The cap closes a robotic fish's stern and houses its tail's right-angle drive. From the hull's axis and the shell's end face: the shell's 59 mm mouth narrows to 57.5 mm between 10 and 12 mm inside, with four M3 screws at 45°, 7 mm in, and a notch 3.2 mm wide and 4 mm long for a 3 mm key pin, 20° to starboard of the bottom; a 53 × 2.5 mm O-ring seals it; the servo's axis lies 10 mm low, the upright tail axis crosses it 22 mm aft, and two 21 × 5 mm bearings start 7.9 mm ahead and 2.5 mm aft. Two 18 mm flanged bushes seat 20.5 mm above and 15.5 mm below the servo's axis, with 17.3 mm mitre gears between; a fork swings 60° each way, its web 14 mm from the tail axis; a plate bolts on 18 mm inside, at ±19 mm across and ±10 mm up, with an upright 20 × 40 mm servo head 5.1 mm proud; a bearing takes 450 N at stall, under water, 500 a year.

Shafts, gears and seals all take their position from this one piece, so it is machined: turned from acetal bar, then milled for the nose and the servo's pocket. Acetal holds its size in water.

One 18 mm bore runs right through the nose, so both bushes are in line and press in from either end. The nose has a 13 mm radius, which leaves 4 mm of wall round the bushes and 1 mm to the fork's web.

The bore on the servo's axis has a 21.02 mm seat for both bearings and a circlip groove ahead of them. It narrows to 18 mm behind, which makes a shoulder and still lets the gear in.

The 18 mm spigot carries its O-ring near the tip, squeezed 24%, and four blind threaded holes on the wet side of it. A pocket 5.6 mm deep clears the servo's head, and a key sets the tail upright.

The part in build123d (millimetres):

```python
"""Stern cap."""

import math
from build123d import *

DOME_L = 65
RING_W = 15
FRONT_L = 77
BAND_W = 7
REAR_L = 196
FRONT_X = DOME_L + RING_W
BAND_X = FRONT_X + FRONT_L
REAR_X = BAND_X + BAND_W
STERN_X = REAR_X + REAR_L
M3 = 3
M3_PITCH = 0.5
TAP_RUN = 0.8  # thread past a screw's tip, and drilled hole past the thread
DRILL_POINT = 0.3  # of the diameter
BORE_R = 39.25
STEP = 0.75
STEP_PLAY, LAND_PLAY = 0.05, 0.1  # a side
SPIGOT_L = 18
SEAL_L, RAMP_L = 6.5, 2  # the sealing land, and the ramp up to the step
GROOVE_W = 3.3
GLAND = 1.9  # from the groove's root to the bore: 24% squeeze, and over 12% with all sizes at their limits and the screws tight
GROOVE_IN = 2  # from the spigot's end
LEAD_L, LEAD_R = 1.5, 0.5  # lead-in for the O-rings
PIN_SCREW_IN = 7  # from the end of a hull shell
PIN_SCREW_AT = [45 + 90 * k for k in range(4)]  # degrees round the hull, from port over the top
RADIAL_THREAD = 8.4
AXIAL_THREAD = 7
KEY_HOLE = 2.9
KEY_DEEP = 5.7
KEY_IN = 2
KEY_AT = 250  # the key's angle, counted likewise: 20 degrees to starboard of the bottom
STERN_R = 31.5
STERN_BORE_R = 28.75
CAP_W, CAP_RIM, CAP_FACE_R = 7, (5, 30.8), 29
STERN_STEP_R = STERN_BORE_R + STEP - STEP_PLAY
TAIL_X, TAIL_Z = 382, -10  # where the tail's axis crosses the servo's
NOSE_R, NOSE_UP, NOSE_DOWN = 13, 20.5, 15.5
SERVO_POCKET, POCKET_R = (25, 45, 5.6), 6.2  # width, height, depth, and its corners
NOSE_BORE, GEAR_WAY_X, SEAT_LEAD = 18, 377, 0.4  # one bore through the nose takes both bushes; another as wide lets the driving gear in
BEARING_D = 21
BEARING_W = 5
BEARING_X, BEARING_FLOAT = (352.1, 362.5), 0.1  # two bearings take the gear's side load, and a circlip its thrust, so the servo gives torque only
BEARING_SEAT_D = BEARING_D + 0.02
CLIP_GROOVE_D = 22
CLIP_GROOVE_W = 1.1
MOUNT_HOLES = [(y, z) for y in (-19, 19) for z in (-10, 10)]


def radial(x, angle, r):
    """A place on the hull at station x, with z pointing outward and x aft."""
    return Pos(x, 0, 0) * Rot(90 - angle, 0, 0) * Pos(0, 0, r)


def aft(x, y=0, z=0):
    """A place with z pointing aft and y up."""
    return Location(Plane((x, y, z), (0, 1, 0), (1, 0, 0)))


def fore(x, y=0, z=0):
    """A place with z pointing ahead and y up."""
    return Location(Plane((x, y, z), (0, -1, 0), (-1, 0, 0)))


def outline(points, plane=Plane.XY):
    with BuildSketch(plane) as sketch:
        with BuildLine():
            Polyline(*points, close=True)
        make_face()
    return sketch.sketch


def turned(section):
    """A round part about z, from its (radius, height) outline."""
    with BuildPart() as part:
        revolve(outline(section, Plane.XZ), Axis.Z)
    return part.part


def drilled(d, deep, thread=0.0, major=0.0):
    """The room of a blind hole below z = 0, with its drill point and, if it is tapped, its thread."""
    mouth = [(major / 2, 1), (major / 2, -thread), (d / 2, -thread)] if thread else [(d / 2, 1)]
    return turned([(0, 1), *mouth, (d / 2, -deep), (0, -deep - DRILL_POINT * d)])


def tapped(thread):
    return drilled(M3 - M3_PITCH, thread + TAP_RUN, thread, M3)


def spigot(end, way, length=SPIGOT_L, r=BORE_R):
    """Outline of the spigot for a bore of radius r, from its free end to its shoulder: lead-in, O-ring groove, ramp and step."""
    far, land, step = GROOVE_IN + GROOVE_W, r - LAND_PLAY, r + STEP - STEP_PLAY
    profile = [(0, land - LEAD_R), (LEAD_L, land), (GROOVE_IN, land), (GROOVE_IN, r - GLAND), (far, r - GLAND), (far, land), (SEAL_L, land), (SEAL_L + RAMP_L, step), (length, step)]
    return [(end + way * x, radius) for x, radius in profile]


def drive_bore():
    """Radius and station of the bore on the servo's axis: lead-in, circlip's groove, bearings' seat, and the gear's way."""
    start, clip, floor, seat = STERN_X - SPIGOT_L + SERVO_POCKET[2], BEARING_X[0] - CLIP_GROOVE_W, BEARING_X[1] + BEARING_W + BEARING_FLOAT, BEARING_SEAT_D / 2
    return [(seat + SEAT_LEAD, start), (seat, start + SEAT_LEAD), (seat, clip), (CLIP_GROOVE_D / 2, clip), (CLIP_GROOVE_D / 2, BEARING_X[0]), (seat, BEARING_X[0]),
            (seat, floor), (NOSE_BORE / 2, floor), (NOSE_BORE / 2, GEAR_WAY_X)]


pivot, bore = TAIL_X - STERN_X, drive_bore()
section = [(-SPIGOT_L, 0), *spigot(-SPIGOT_L, 1, r=STERN_BORE_R), (0, STERN_R), CAP_RIM, (CAP_W, CAP_FACE_R), (CAP_W, 0)]
r, lead = NOSE_BORE / 2, SEAT_LEAD / math.tan(math.radians(30))
through = [(0, -NOSE_DOWN), (r + SEAT_LEAD, -NOSE_DOWN), (r, lead - NOSE_DOWN), (r, NOSE_UP - lead), (r + SEAT_LEAD, NOSE_UP), (0, NOSE_UP)]
with BuildPart() as cap:
    revolve(outline(section), Axis.X)
    with BuildSketch(Plane.XY.offset(TAIL_Z - NOSE_DOWN)):
        with BuildLine():
            Polyline((pivot, NOSE_R), (CAP_W, NOSE_R), (CAP_W, -NOSE_R), (pivot, -NOSE_R))
            ThreePointArc((pivot, -NOSE_R), (pivot + NOSE_R, 0), (pivot, NOSE_R))
        make_face()
    extrude(amount=NOSE_UP + NOSE_DOWN)
    with BuildSketch(Plane.YZ.offset(-SPIGOT_L)):
        RectangleRounded(*SERVO_POCKET[:2], POCKET_R)
    extrude(amount=SERVO_POCKET[2], mode=Mode.SUBTRACT)
    with Locations(aft(-STERN_X, 0, TAIL_Z)):
        add(turned([(0, bore[0][1]), *bore, (0, GEAR_WAY_X)]), mode=Mode.SUBTRACT)
    with Locations((pivot, 0, TAIL_Z)):
        add(turned(through), mode=Mode.SUBTRACT)
    with Locations(*[fore(-SPIGOT_L, y, z) for y, z in MOUNT_HOLES]):
        add(tapped(AXIAL_THREAD), mode=Mode.SUBTRACT)
    with Locations(*[radial(-PIN_SCREW_IN, a, STERN_STEP_R) for a in PIN_SCREW_AT]):
        add(tapped(RADIAL_THREAD), mode=Mode.SUBTRACT)
    with Locations(radial(-KEY_IN, KEY_AT, STERN_STEP_R)):
        add(drilled(KEY_HOLE, KEY_DEEP), mode=Mode.SUBTRACT)

result = cap.part
```
